- End stop for the hand key of a transfer switch. It halts the selector's cam 25° past either end position.
- It stands parallel to the selector's axis, 34 mm from it, between two steel cheeks. These are 2 mm thick and 30.5 mm apart, each with a 4 mm hole at this place.
- Other pillars set the distance of the cheeks. The front cheek is lowered over this part later.
- The cam lies 21 to 28.5 mm in front of the rear cheek. It has a relief whose floor runs at radius 31.3 mm, and whose ends are hollows of 2.7 mm radius, centred on radius 34.
- Load: 8 N m on the key, from either side.
- Enclosed, dry, indoors.
- 20,000 a year.

A key at 8 N m presses the cam on this pin with about 8,000 / 34 = 235 N, close to the front cheek. Held at the rear alone, its 4 mm spigot would see 235 x 24.75 / 6.3 = 920 MPa, far too much for a plain steel. So the pin stands in both cheeks. The bending moment is then 235 x 25.75 x 6.75 / 32.5 = 1,260 N mm, or about 100 MPa in the 5 mm shank, and C10C is enough.

The 5 mm shank also fits the hollow ends of the cam's relief, and clears the relief's floor by 0.2 mm.

The rear spigot fills its 4 mm hole and is riveted over. The front one is 3.9 mm with a 0.3 mm chamfer, so that the cheek drops over it. Its shoulder stops 0.1 mm short of the cheek, which therefore rests on the other pillars.

A stepped round pin without threads is a natural part for cold heading, with both spigots extruded from wire. It is zinc plated.

The model, in FreeCAD:

```python
"""Stop pillar."""

import FreeCAD as App
import Part
from FreeCAD import Vector

GAP = 0.1
REAR_Z = 8
CHEEK_Z = 40.5
CHEEK_T = 2
REAR_TOP = REAR_Z + CHEEK_T
STUD_D = 4
AXLE_D = STUD_D - GAP
PILLAR_L = CHEEK_Z - REAR_TOP
STOP_D = 5


def turned(*corners):
    """A profile of (radius, z) revolved about Z."""
    points = [Vector(r, 0, z) for r, z in corners]
    profile = Part.Face(Part.makePolygon(points + points[:1]))
    return profile.revolve(Vector(0, 0, 0), Vector(0, 0, 1), 360)


def riveted_end(d, shoulder, plate, riveted):
    """Profile of a spigot through a plate that lies behind the shoulder: with its spun head, or with the stock for it."""
    r, face, high = d / 2, shoulder - plate, d / 4
    head = ((r, face), (1.4 * r, face), (1.2 * r, face - high), (0, face - high)) if riveted else ((r, face - 1.7 * high), (0, face - 1.7 * high))
    return (r, shoulder), *head


def stop_pillar_profile(riveted):
    r, top = AXLE_D / 2, PILLAR_L + CHEEK_T
    return ((0, top), (r - 0.3, top), (r, top - 0.3), (r, PILLAR_L - GAP), (STOP_D / 2, PILLAR_L - GAP), (STOP_D / 2, 0),
            *riveted_end(STUD_D, 0, CHEEK_T, riveted))


riveted = True

result = turned(*stop_pillar_profile(riveted))
Part.show(result)
```
